Where five wires leave the back of a charging inlet, one plug has to keep splash water out of the contacts. Positions are from the cup's axis, y up.
- The cup is 49.6 mm across at its mouth and narrows very slightly inwards.
- Three posts, 6.4 mm across, stand at its wall on radius 23.8, at 30°, 150° and 270°. The corners where they meet the wall are rounded to 2 mm.
- A screwed plate closes the cup and leaves 5 mm of depth above the sleeves that surround the wires.
- Power wires, 5.5 mm over insulation: (0, 0), (-16, 0), (16, 0). Signal wires, 1.9 mm: (-8, 11.2), (8, 11.2).
- Wires are threaded by hand and later drawn some 20 mm back and forth.
- -30 to +50 °C, for the vehicle's life; 20,000 a year.

Silicone stays soft at -30 °C, and a self-lubricating grade lets the wires slide during fitting. The plug is moulded in one piece, parted across its middle.

It is 6 mm thick for a 5 mm room, so the plate squeezes it by 1 mm, or 17%, and the rubber swells against wall and wires.

Straight sides would be hard to push in. The rim is therefore crowned: all round, it lies 1 mm outside the cup's wall at mid-height and 1 mm inside it at both faces. It leads itself in and seals on a line, also round the three posts.

The passages work the same way. At their waist they are 0.6 mm under the wire, 4.9 and 1.3 mm, and they open to 6.1 and 2.5 mm at the faces, so a wire finds its way from either side. The mould's parting falls on the sealing lines, so flash has to be removed cleanly.

The part in CadQuery (millimetres):

```python
"""Wire seal. Crowned at its rim and in each passage, so that it leads in and seals on a line."""

from math import acos, cos, degrees, radians, sin
import cadquery as cq

PE = (0, 0)
L1 = (-16, 0)
N = (16, 0)
PP = (-8, 11.2)
CP = (8, 11.2)
POWER = [PE, L1, N]
PILOTS = [PP, CP]
SCREW_ANGLE = 30
CUP_R = 24.8
POST_AT, POST_D = 23.8, 6.4
SEAL_T = 6
SEAL_CROWN = 1
WIRE_GRIP = 0.6
POWER_WIRE = 5.5
PILOT_WIRE = 1.9
CORNER_R = 2


def polar(r, angles):
    return [(r * cos(radians(a)), r * sin(radians(a))) for a in angles]


def cup_outline(z, grow=0):
    """The inside of the retainer's cup, round its three screw posts."""
    # The corner rounds touch the cup's wall and the post; their centres stay put as the outline grows.
    centre_r = CUP_R - CORNER_R
    reach = POST_D / 2 + CORNER_R
    swing = degrees(acos((centre_r**2 + POST_AT**2 - reach**2) / (2 * centre_r * POST_AT)))
    k = (POST_D / 2 - grow) / reach

    points = []
    for a in range(SCREW_ANGLE, 360, 120):
        sides = (a - swing, a + swing)
        px, py = polar(POST_AT, [a])[0]
        wall = polar(CUP_R + grow, sides)
        post = [(px + k * (x - px), py + k * (y - py)) for x, y in polar(centre_r, sides)]
        points += [wall[0], post[0], post[1], wall[1]]

    middle = polar(CUP_R + grow, [SCREW_ANGLE - 60])[0]
    outline = (
        cq.Workplane("XY", origin=(0, 0, z))
        .moveTo(*points[-1])
        .threePointArc(middle, points[0])
    )
    for point in points[1:]:
        outline = outline.tangentArcPoint(point, relative=False)
    return outline.close().val()


half = cq.Workplane(
    obj=cq.Solid.makeLoft([cup_outline(0, SEAL_CROWN), cup_outline(SEAL_T / 2, -SEAL_CROWN)])
)
for d, centres in (POWER_WIRE, POWER), (PILOT_WIRE, PILOTS):
    for x, y in centres:
        half = half.cut(
            cq.Workplane(
                obj=cq.Solid.makeCone(
                    (d - WIRE_GRIP) / 2, (d + WIRE_GRIP) / 2, SEAL_T / 2, cq.Vector(x, y, 0)
                )
            )
        )

result = half.mirror("XY", union=True)
```
